We need 3,000 covers a year to close the front of a blower's first stage and pass its air to the second. z runs forward from the first impeller's middle; angles run anticlockwise from the right, seen from the front.

- Impeller: 324 × 50 mm. Its front is hollow between radius 23 and 119, down to z 3.2, and its hub ends at z 15. Heat moves it forward, so leave 0.5 mm.
- Shaft: 32 mm, in a 40 mm sleeve where it passes through the cover.
- Housing behind: 360 mm bore, joint at z 28.4. Its 56 mm channel at radius 150 is closed for 30° round 270°.
- Housing in front: face at z 51, 52 mm centring bore, 50 mm port at radius 150, 244.3°. O-rings: 49 × 1.5 in the bore, 54 × 2 round the port.
- Seven M6 screws pass through on 378 mm, from 270°.
- Cowl: radius 213, with a flat underside 195.5 mm below the axis. Cooling air flows under it, along the shaft. M5 screws hold its ends at z 41.

The cowl's ends leave the circle at 156° and 229°; the screws sit 26 mm further on. Between the ends stands the second stage's outlet, which needs 166° to 205° free of fins. Pressure: 50 kPa.

One piece has to close a channel, join two housings and let cooling air between them. That shape suits die casting, so it is A380 with walls of about 4 mm, turned on the joints and gap faces.

The sealing face lies at z 25.5, half a millimetre from the impeller. Behind, a 359.88 mm spigot enters the housing's bore. In front, a spigot 8 mm long centres the next housing. Its groove leaves 1.15 mm for the 1.5 mm O-ring. The groove round the port is 1.5 mm deep for a 2 mm cord, a squeeze of a quarter.

The flange ends 18.6 mm short of the next housing. The screws would bend the flange across that space, so each passes through a 12 × 16 mm column. The fins beside the screws also reach the joint and share the load; the others stop 2 mm short.

The fins run out to the cowl and lie along the air flow. Two tapped seats, 8 mm thick, take the cowl's ends.

The part in FreeCAD (millimetres):

```python
"""Middle cover."""

import FreeCAD as App
import Part
from FreeCAD import Vector
from math import cos, radians, sin, tan

WALL, DRAFT, SEAT_DRAFT, STOCK = 4, 1.5, 0.55, 0.6
CLEAR = {5: 5.5, 6: 6.6, 8: 9}
BACK = 51
IMPELLER_HALF = 25
GAP = 0.4
CHANNEL_R, CHANNEL_HALF, CHANNEL_Z = 150, 28, 18
LAND_R, LAND, SPIGOT_R, SPIGOT_L, PLAY, RIM_PLAY = 116.5, IMPELLER_HALF + GAP, 180, 3, 0.03, 0.06  # the rim spigots are H7/f7
FRONT_LAND = LAND + 0.1  # heat and pressure carry the impellers forward, so the front gap is the wider one
JOINT = LAND + SPIGOT_L
BOLTS, BOLT_R = 7, 189
STEP = 360 / BOLTS
STRIPPER1 = 270
BOLT_ANGLES = [STRIPPER1 + k * STEP for k in range(BOLTS)]
PORT_R = 25
SEAL_R = 26
THROAT_R = 23
BOSS_Z = 16.5
HUB_SPIGOT = 8
HUB_GROOVE = (2.1, 1.15)
HUB_RING_Z = BACK + 3.5
TRANSFER_R, TRANSFER_RING, TRANSFER_GROOVE = 31, (54, 2), (2.7, 1.5)  # O-ring (bore, cord) round the transfer port and its groove (wide, deep)
RING_R, RING_FLAT, RING_FACE, RING_FINS, RING_GAP = 213, 195.5, 25, 98, (166, 205)
COWL_W = 99
COWL_LEAVES = (156, 229)
COWL_SCREW_S = 26
COWL_SCREW_Z = 13
COWL_SEAT_T = 8
COWL_Z = 2 * BACK + RING_FACE - COWL_W
POSTS = [k for k in range(RING_FINS) if (k + 1) % (RING_FINS // BOLTS) < 2]  # the fins beside each screw carry its load across the middle joint

ORIGIN, UP = Vector(0, 0, 0), Vector(0, 0, 1)
SQUARE = ((1, 1), (-1, 1), (-1, -1), (1, -1))


def polar(r, angle, z=0):
    return Vector(r * cos(radians(angle)), r * sin(radians(angle)), z)


TRANSFER = polar(CHANNEL_R, STRIPPER1 - STEP / 2)
COVER_JOINT = [(LAND_R, 24), (LAND_R, FRONT_LAND), (SPIGOT_R - RIM_PLAY, FRONT_LAND), (SPIGOT_R - RIM_PLAY, JOINT), (218, JOINT), (218, 24)]
HUB_FACE = [(SEAL_R - 1, BACK + HUB_SPIGOT + 1), (215, BACK + HUB_SPIGOT + 1), (215, BACK), (SEAL_R - PLAY, BACK), (SEAL_R - PLAY, BACK + HUB_SPIGOT - 1)]
HUB_RING = [(SEAL_R + x * HUB_GROOVE[1], HUB_RING_Z + z * HUB_GROOVE[0] / 2) for x, z in SQUARE]


def outline(points, z=0, inset=0):
    """A wire through (x, y) corners; a third number rounds that corner. A convex outline can be inset."""
    corners = [Vector(p[0], p[1], z) for p in points]
    path = []
    for k, corner in enumerate(corners):
        before = (corner - corners[k - 1]).normalize()
        after = (corners[(k + 1) % len(corners)] - corner).normalize()
        inward = (after - before) * (1 / before.cross(after).Length)
        tip = corner + inward * inset
        if len(points[k]) > 2:
            r = points[k][2] - inset
            reach = r * tan(before.getAngle(after) / 2)
            middle = tip + inward * (r - r / inward.Length)
            path.append((tip - before * reach, middle, tip + after * reach))
        else:
            path.append((tip,))
    edges = []
    for here, there in zip(path, path[1:] + path[:1]):
        if len(here) == 3:
            edges.append(Part.Arc(*here).toShape())
        edges.append(Part.LineSegment(here[-1], there[0]).toShape())
    return Part.Wire(edges)


def turned(points, angle=360):
    face = Part.Face(outline(points))
    face.rotate(ORIGIN, Vector(1, 0, 0), 90)
    return face.revolve(ORIGIN, UP, angle)


def drafted(points, root, tip, angle=DRAFT):
    """The outline, drawn from z = root to z = tip and narrowing on the way."""
    inset = (tip - root) * tan(radians(angle))
    return Part.makeLoft([outline(points, root), outline(points, tip, inset)], True, True)


def peg(r, root, tip, at, angle=DRAFT):
    """A round boss or core pin that has the radius r at its tip."""
    return Part.makeCone(r + (tip - root) * tan(radians(angle)), r, tip - root, at + Vector(0, 0, root))


def around(shape):
    return [shape.rotated(ORIGIN, UP, a) for a in BOLT_ANGLES]


def channel(half):
    """The side channel, or its wall, from z = 0 to its crown; it ends in a dome each side of the stripper."""
    mouth = half + CHANNEL_Z * tan(radians(1.2))
    crown = CHANNEL_Z + half
    dome = turned([(0, 0), (mouth, 0), (half - 0.6, crown, half - 1), (0, crown)], 180)
    groove = turned([(CHANNEL_R + mouth, 0), (CHANNEL_R + half - 0.6, crown, half - 1),
                     (CHANNEL_R - half + 0.6, crown, half - 1), (CHANNEL_R - mouth, 0)], 360 - STEP)
    first = dome.rotated(ORIGIN, UP, 180).translated(Vector(CHANNEL_R, 0, 0))
    last = dome.translated(Vector(CHANNEL_R, 0, 0)).rotated(ORIGIN, UP, -STEP)
    return groove.multiFuse([first, last]).removeSplitter().rotated(ORIGIN, UP, STRIPPER1 + STEP / 2)


def cover_shell(centre):
    """The shallow half of a stage, before its channel is hollowed; centre is its section inside the seal land."""
    face, joint = LAND - STOCK, JOINT - STOCK
    wall = channel(CHANNEL_HALF + WALL).cut(Part.makeBox(500, 500, JOINT + 1, Vector(-250, -250, -1)))
    plate = turned([(112, 6, 3), (116, face), (SPIGOT_R + STOCK, face), (SPIGOT_R + 0.8, joint), (185, joint), (184.8, JOINT + WALL), (176, JOINT + WALL), (175.8, LAND + WALL), *centre])
    return plate, wall


def ring_fins(inner, thick, root, post_tip, fin_tip):
    """The fins under the cowl: short at its flat underside, and left out at the outlet."""
    fins = []
    for k in range(RING_FINS):
        a = (STRIPPER1 + (k + 0.5) * 360 / RING_FINS) % 360
        if not RING_GAP[0] < a < RING_GAP[1]:
            outer = min(RING_R - 0.1, (RING_FLAT - 1.5) / max(-sin(radians(a)), 0.1))
            section = [(inner, -thick / 2), (outer, -thick / 2), (outer, thick / 2), (inner, thick / 2)]
            fins.append(drafted(section, root, post_tip if k in POSTS else fin_tip).rotated(ORIGIN, UP, a))
    return fins


def middle_cover_casting():
    back = BACK + STOCK
    hub = [(112.8, LAND + WALL, 3), (108.6, 10, 2), (51.5, 10, 5), (30, 22, 2), (29.2, back), (SEAL_R + 0.7, back), (SEAL_R + 0.4, BACK + HUB_SPIGOT),
           (THROAT_R - 1, BACK + HUB_SPIGOT), (THROAT_R - 0.3, BOSS_Z), (33, BOSS_Z, 3), (50, 6, 5)]
    plate, wall = cover_shell(hub)
    lug = drafted([(BOLT_R - 14, -10), (BOLT_R - 4, -10.5), (RING_FLAT, -6.5, 5), (RING_FLAT, 6.5, 5), (BOLT_R - 4, 10.5), (BOLT_R - 14, 10)],
                  JOINT - STOCK, JOINT + WALL)
    casting = plate.fuse(wall).removeSplitter()
    casting = casting.multiFuse(around(lug) + [peg(TRANSFER_R, JOINT, back, TRANSFER, 1)]).removeSplitter()

    casting = casting.multiFuse(ring_fins(170, 3.6, JOINT + STOCK, back, BACK - 2)).removeSplitter()
    seat = drafted([(COWL_SEAT_T * (x - 1) / 2, 10.5 * y) for x, y in SQUARE], JOINT + STOCK, BACK - 2, SEAT_DRAFT)
    seats = [seat.translated(Vector(RING_R, way * COWL_SCREW_S, 0)).rotated(ORIGIN, UP, a) for a, way in zip(COWL_LEAVES, (1, -1))]
    casting = casting.multiFuse(seats).removeSplitter()

    # each screw boss is two overlapping halves, with two round corners each
    halves = [drafted([(BOLT_R + 6 * w, 8 * w, 3), (BOLT_R - 6 * w, 8 * w, 3), (BOLT_R - 6 * w, -4 * w), (BOLT_R + 6 * w, -4 * w)],
                      JOINT + 1, back, 1) for w in (1, -1)]
    boss = halves[0].fuse(halves[1]).removeSplitter()
    rib = drafted([(52, -2), (110, -2), (110, 2), (52, 2)], 8, 16)
    casting = casting.multiFuse(around(boss)).removeSplitter()
    casting = casting.multiFuse(around(rib)).removeSplitter()

    casting = casting.cut(channel(CHANNEL_HALF)).removeSplitter()
    return casting.cut(peg(PORT_R, CHANNEL_Z, back, TRANSFER)).removeSplitter()


def holes():
    """The room that drills and taps leave."""
    tools = [Part.makeCylinder(CLEAR[6] / 2, BACK - JOINT + 2, polar(BOLT_R, a, JOINT - 1)) for a in BOLT_ANGLES]  # rim screws
    for a, way in zip(COWL_LEAVES, (1, -1)):  # cowl screws
        out = polar(1, a)
        at = out * RING_R + polar(way * COWL_SCREW_S, a + 90, COWL_Z + COWL_SCREW_Z)
        tools.append(Part.makeCylinder(5 / 2, COWL_SEAT_T + 0.3, at + out * 0.3, out * -1))
    return tools


cover = middle_cover_casting()
cover = cover.cut(Part.makeCylinder(THROAT_R, 130, Vector(0, 0, -70)))
for section in (COVER_JOINT, HUB_FACE, HUB_RING):
    cover = cover.cut(turned(section))
for tool in holes():
    cover = cover.cut(tool)

wide, deep = TRANSFER_GROOVE
at = TRANSFER + Vector(0, 0, BACK - deep)
groove = Part.makeCylinder((sum(TRANSFER_RING) + wide) / 2, deep, at).cut(Part.makeCylinder((sum(TRANSFER_RING) - wide) / 2, deep, at))

result = cover.cut(groove).removeSplitter()
Part.show(result)
```
